A robot's shoulder turns on the waist reducer and carries the upper arm on a cross axis 280 mm above the mounting face. All sizes are in mm from the waist axis and that face, with y to the left: the waist reducer's flange is 90 across, with its top at z 177 and twelve M3 holes on an 84 circle; the arm's reducer, 70 across, enters from the left and offers a 44 mm output face at y 13 with eight M5 threads on a 34 circle; a 40 x 52 x 7 bearing sits opposite with its outer face at y −42; the arm's cheeks stand at y ±43; the base's rim is at z 155; a 22 mm stop ring on the base stands 57 in front of the waist axis, reaches up to z 162 and allows 162° each way; and a 10 mm pin on the arm, 37.5 below the cross axis, reaches in to y −36.5 and swings 120° each way between two 15 mm nylon pads. A guide tube for the cables has a 38 x 2 mm flange that lies on the waist reducer, a 22 mm collar that rises to z 196, and a 3 mm pin 15.5 to the left of the axis. To zero the axes, 3 mm gauge pins enter from the base, 74.5 behind the waist axis, and from the arm's left cheek, 42 above the cross axis. An oval pad, 27 x 13, goes on each side of the skirt at z 169, with two M4 screws 15 apart. Cables rise through the waist and leave through the bearing; the cross axis sees 57 N m, and we build 1,000 a year.

Two axes meet in this part and cables must pass between them, so it is a hollow A356 sand casting with machined seats.

The head is 84 mm wide, which leaves 1 mm to each cheek. From the left a 75 mm bore clears the reducer and ends in a 44 mm pilot, on a wall 7 mm thick. Eight M5 screws come through that wall from the right; at 57 N m each carries 57 / 0.017 / 8 = 420 N, which the clamped face takes by friction. A reamed hole on the axis, drilled from the left, is the datum from which the bearing seat on the right is bored, so both stay in line.

Below, a 90 mm bore centres the shoulder on the waist reducer. The ring's track is cut 6.5 mm deep into the underside. The pin's track is 6 mm deep in the right face, with a round pocket at each end for a nylon pad. The underside lies at 156 mm, 1 mm above the base.

The part in CadQuery (millimetres):

```python
"""Shoulder."""

import math
import cadquery as cq

J2_HEIGHT = 280
LIMITS = dict(J1=(-160, 160), J2=(-120, 120))
OVERTRAVEL = 2  # from the controller's limit to the stop
DRAFT = 1.2  # on cast and moulded walls
STOCK = 1.5  # on cast faces that are machined
LEAD_IN = 0.4
NIP = 0.01  # off the seat of a pressed bearing, N7
PITCH = {3: 0.5, 4: 0.7}
CLEAR = {5: 5.5}

GEAR_1_FLANGE_D, GEAR_1_FLANGE_T, GEAR_1_HUB_T = 90, 17, 10
GEAR_1_BOLTS, GEAR_1_BOLT_CIRCLE, GEAR_1_BOLT_START = 12, 84, 15
GEAR_2_D, GEAR_2_LENGTH, GEAR_2_OUT_D = 70, 30, 44
GEAR_2_BOLTS, GEAR_2_BOLT_CIRCLE, GEAR_2_BOLT_START = 8, 34, 22.5
PILOT_DEPTH = 1.5
BEARING_D, BEARING_WIDTH = 52, 7  # 6808
DATUM_D = 5
STOP_PLAY = 0.5  # at each side of a stop in its track
J1_STOP_R = 57
J1_BUFFER_D = 22
J1_TRACK_DEPTH = 6.5
J2_STOP_R, J2_BUFFER_D, J2_BUFFER_ROOM, J2_BUFFER_LEAD, J2_TRACK_DEPTH = 37.5, 15, 16, 1, 6  # a pin, and a nylon pad that is met early at each end of its track
STOP_PIN = 10
ZERO_PIN = 3
ZERO_DEPTH = 4
J2_ZERO_R = 42
J1_ZERO = (-74.5, 0)

COLLAR_R = 84
DECK_TOP = 150
J2 = (0, J2_HEIGHT)
SKIRT_UNDER, SHOULDER_HALF, HEAD_R = 156, 42, 50
NECK = (99, 222, -62)
LOBE = [(40, 207.5), (42, 204), (47, 198), (55, 193), (70, 187), (86, 180)]  # y, height of the ridge
SHOULDER_PAD_AT, SHOULDER_PAD_SEAT = 169, 78
PAD_LENGTH, PAD_WIDTH, PAD_HOLES = 27, 13, 15
J1_SEAT = DECK_TOP + GEAR_1_HUB_T + GEAR_1_FLANGE_T
PLUG_Y, PLUG_SINK = -4, 9
SHOULDER_EARTH = (-6, 6)  # from the J2 axis
CHEEK_IN = 43
J2_SEAT = CHEEK_IN - GEAR_2_LENGTH
WEB = 7  # the wall that a reducer's output is screwed to
GUIDE_FLANGE, GUIDE_COLLAR = 38, 22
GUIDE_FLANGE_T, GUIDE_PIN, GUIDE_PIN_AT = 2, 3, (0, 15.5)
SLOPE = math.tan(math.radians(DRAFT))


def polar(radius, angle, centre=(0, 0)):
    return centre[0] + radius * math.cos(math.radians(angle)), centre[1] + radius * math.sin(math.radians(angle))


def track_ends(axis, radius, middle=0, beyond=-STOP_PLAY):
    """The angles of two centres that lie so far beyond a stop at each end of its travel."""
    reach = OVERTRAVEL + math.degrees(beyond / radius)
    return middle + LIMITS[axis][0] - reach, middle + LIMITS[axis][1] + reach


def level(y, z=0):
    """A workplane across the Y axis; it extrudes towards -Y."""
    return cq.Workplane("XZ", origin=(0, y, z))


def grown(circles, by):
    return [(u, v, r + by) for u, v, r in circles]


def outline(face, circles):
    """Arcs about a row of circles (u, v, radius), joined by tangents; a negative radius makes a hollow."""
    normals = []
    for (u0, v0, r0), (u1, v1, r1) in zip(circles, circles[1:] + circles[:1]):
        normals.append(math.degrees(math.atan2(v1 - v0, u1 - u0) - math.acos((r0 - r1) / math.hypot(u1 - u0, v1 - v0))))
    arcs = []
    for (u, v, r), a, b in zip(circles, normals[-1:] + normals, normals):
        turn = (b - a) % 360 if r > 0 else -((a - b) % 360)
        arcs.append([polar(r, a + turn * t, (u, v)) for t in (0, 0.5, 1)])
    face = face.moveTo(*arcs[0][0])
    for (_, middle, end), following in zip(arcs, arcs[1:] + arcs[:1]):
        face = face.threePointArc(middle, end).lineTo(*following[0])
    return face.close()


def turned(points, profile):
    """A profile of (radius, height) revolved about the normal at each point of a workplane."""
    solid = cq.Workplane("YZ").polyline([(-r, h) for r, h in profile]).close().revolve(360, (0, 0), (0, 1)).val()
    return points.eachpoint(lambda loc: solid.moved(loc), True)


def fit(points, d, depth):
    """A bore with a lead-in at its mouth."""
    r, lead = d / 2, math.copysign(LEAD_IN, depth)
    return turned(points, [(0, 0), (r + LEAD_IN, 0), (r, lead), (r, depth), (0, depth)])


def drilled(points, d, depth, drill_d, past):
    """Blind holes: the full diameter to the depth, and the drill's so far past it."""
    way, core = math.copysign(1, depth), drill_d / 2
    end = depth + way * past
    tip = end + way * core * math.tan(math.radians(20))
    return turned(points, [(0, 0), (d / 2, 0), (d / 2, depth), (core, depth), (core, end), (0, tip)])


def reamed(points, d, depth):
    return drilled(points, d, depth, d - 0.2, 1)


def tapped(points, d, depth):
    return drilled(points, d, depth, d - PITCH[d], 2.5 * PITCH[d])


def groove(face, radius, width, start, end, depth):
    """A round-ended track about the origin of a workplane."""
    middle, outer, inner = (start + end) / 2, radius + width / 2, radius - width / 2
    return (
        face.moveTo(*polar(outer, start))
        .threePointArc(polar(outer, middle), polar(outer, end))
        .threePointArc(polar(width / 2, end + 90, polar(radius, end)), polar(inner, end))
        .threePointArc(polar(inner, middle), polar(inner, start))
        .threePointArc(polar(width / 2, start - 90, polar(radius, start)), polar(outer, start))
        .close()
        .extrude(depth)
    )


def tent(ridge):
    """The section of a lobe of the skirt: straight flanks under a round ridge."""
    return [(90, ridge - 62, 4), (0, ridge - 24, 24), (-90, ridge - 62, 4)]


def oval(length, width):
    end, side = width * 0.44, length * 1.2
    return [(length / 2 - end, 0, end), (0, width / 2 - side, side), (end - length / 2, 0, end), (0, side - width / 2, side)]


# the cast form
x, z, r = NECK
half = SHOULDER_HALF - 0.5
side = [(110, 145, 5), (110, 154, 5), NECK, (*J2, HEAD_R), (-x, z, r), (-110, 154, 5), (-110, 145, 5)]
sections = [outline(level(y), grown(side, -SLOPE * abs(y))).val() for y in (-half, 0, half)]
shoulder = cq.Workplane(obj=cq.Solid.makeLoft(sections, True)).faces("|Y").edges().fillet(2.5)
for hand in (1, -1):
    shoulder = shoulder.union(cq.Solid.makeLoft([outline(level(hand * y), tent(ridge)).val() for y, ridge in LOBE]))

underside = cq.Workplane("XY", origin=(0, 0, SKIRT_UNDER))
collar = turned(cq.Workplane("XY"), [(0, 146), (COLLAR_R + 1.5, 146), (COLLAR_R - 17, 240), (COLLAR_R - 17, 336), (0, 336)])
shoulder = (
    shoulder.intersect(collar)
    .cut(underside.rect(180, 180).extrude(-20))
    .union(level(0, J2_HEIGHT).circle(HEAD_R - 3).extrude(SHOULDER_HALF, both=True, taper=DRAFT))
)

# the cored hollows
room = [(31, 194, 5), (x, z, r - 5), (*J2, HEAD_R - 5), (-x, z, r - 5), (-31, 194, 5)]
room_end = J2_SEAT - WEB - STOCK
head_room = outline(level(room_end), room).extrude(room_end + 32).faces("|Y").edges().fillet(3)
neck_room = (
    cq.Workplane("XY", origin=(0, 0, 210))
    .box(62, 74, 44)
    .edges("|Y")
    .fillet(8)
    .faces("|Y")
    .edges()
    .fillet(4)
)
lobe_rooms = (
    underside.circle(134 / 2)
    .circle(102 / 2)
    .extrude(34)
    .intersect(outline(level(70), tent(180)).extrude(140))
    .intersect(underside.rect(60, 160).extrude(40))
)
shoulder = shoulder.cut(head_room).cut(neck_room).cut(lobe_rooms)

# J1: seats of the reducer and the guide tube, stop track and zero hole
track_floor = cq.Workplane("XY", origin=(0, 0, SKIRT_UNDER + J1_TRACK_DEPTH))
j1_seat = cq.Workplane("XY", origin=(0, 0, J1_SEAT))
guide_floor = cq.Workplane("XY", origin=(0, 0, J1_SEAT + GUIDE_FLANGE_T))
shoulder = (
    shoulder.cut(underside.circle(GEAR_1_FLANGE_D / 2 + 5).extrude(J1_TRACK_DEPTH))
    .cut(fit(track_floor, GEAR_1_FLANGE_D, J1_SEAT - SKIRT_UNDER - J1_TRACK_DEPTH))
    .cut(fit(j1_seat, GUIDE_FLANGE, GUIDE_FLANGE_T))
    .cut(guide_floor.circle((GUIDE_COLLAR + 3) / 2).extrude(12))
    .cut(reamed(guide_floor.pushPoints([GUIDE_PIN_AT]), GUIDE_PIN, 7))
    .cut(tapped(j1_seat.polarArray(GEAR_1_BOLT_CIRCLE / 2, GEAR_1_BOLT_START, 360, GEAR_1_BOLTS), 3, 9))
    .cut(groove(underside, J1_STOP_R, J1_BUFFER_D + 2 * STOP_PLAY, *track_ends("J1", J1_STOP_R), J1_TRACK_DEPTH))
    .cut(reamed(underside.pushPoints([J1_ZERO]), ZERO_PIN, ZERO_DEPTH))
)

# J2: reducer seat on the left of the head
left = level(SHOULDER_HALF, J2_HEIGHT)
pilot = level(J2_SEAT + PILOT_DEPTH, J2_HEIGHT)
j2_seat = level(J2_SEAT, J2_HEIGHT)
web_back = level(J2_SEAT - WEB, J2_HEIGHT)
shoulder = (
    shoulder.cut(left.circle((GEAR_2_D + 5) / 2).extrude(SHOULDER_HALF - J2_SEAT - PILOT_DEPTH))
    .cut(fit(pilot, GEAR_2_OUT_D, PILOT_DEPTH))
    .cut(web_back.circle((GEAR_2_BOLT_CIRCLE + 10) / 2).extrude(3))
    .cut(j2_seat.polarArray(GEAR_2_BOLT_CIRCLE / 2, GEAR_2_BOLT_START, 360, GEAR_2_BOLTS).circle(CLEAR[5] / 2).extrude(WEB + 2))
    .cut(j2_seat.circle(DATUM_D / 2).extrude(WEB + 2))  # datum hole
    .cut(j2_seat.pushPoints([SHOULDER_EARTH]).circle(4 / 2).extrude(WEB + 2))  # earth
    .cut(reamed(left.pushPoints([(0, J2_ZERO_R)]), ZERO_PIN, ZERO_DEPTH))
)

# J2: bearing seat, buffers and stop track on the right of the head
right = level(-SHOULDER_HALF, J2_HEIGHT)
buffer_angles = track_ends("J2", J2_STOP_R, -90, STOP_PIN / 2 + J2_BUFFER_D - J2_BUFFER_LEAD - J2_BUFFER_ROOM / 2)
buffers = [polar(J2_STOP_R, angle) for angle in buffer_angles]
shoulder = (
    shoulder.cut(right.circle((BEARING_D - 4) / 2).extrude(-16))  # loom way
    .cut(fit(right, BEARING_D - NIP, -BEARING_WIDTH))
    .cut(right.pushPoints(buffers).circle(J2_BUFFER_ROOM / 2).extrude(-J2_TRACK_DEPTH))
    .cut(groove(right, J2_STOP_R, STOP_PIN + 2 * STOP_PLAY, *track_ends("J2", J2_STOP_R, -90, STOP_PIN), -J2_TRACK_DEPTH))
)

# seats of the oval pads
for hand in (1, -1):
    pad_seat = level(hand * SHOULDER_PAD_SEAT, SHOULDER_PAD_AT)
    pad_holes = [(-PAD_HOLES / 2, 0), (PAD_HOLES / 2, 0)]
    shoulder = (
        shoulder.cut(outline(pad_seat, grown(oval(PAD_LENGTH, PAD_WIDTH), 0.3)).extrude(hand * (SHOULDER_PAD_SEAT - COLLAR_R)))
        .cut(tapped(pad_seat.pushPoints(pad_holes), 4, hand * 7))
    )

# inspection plug
plug = cq.Workplane("YZ", origin=(HEAD_R, PLUG_Y, J2_HEIGHT))
shoulder = (
    shoulder.cut(plug.circle(6 / 2).extrude(-9))
    .cut(turned(plug, [(0, -PLUG_SINK / 2), (PLUG_SINK / 2 + 1, 1), (0, 1)]))
)

result = shoulder
```
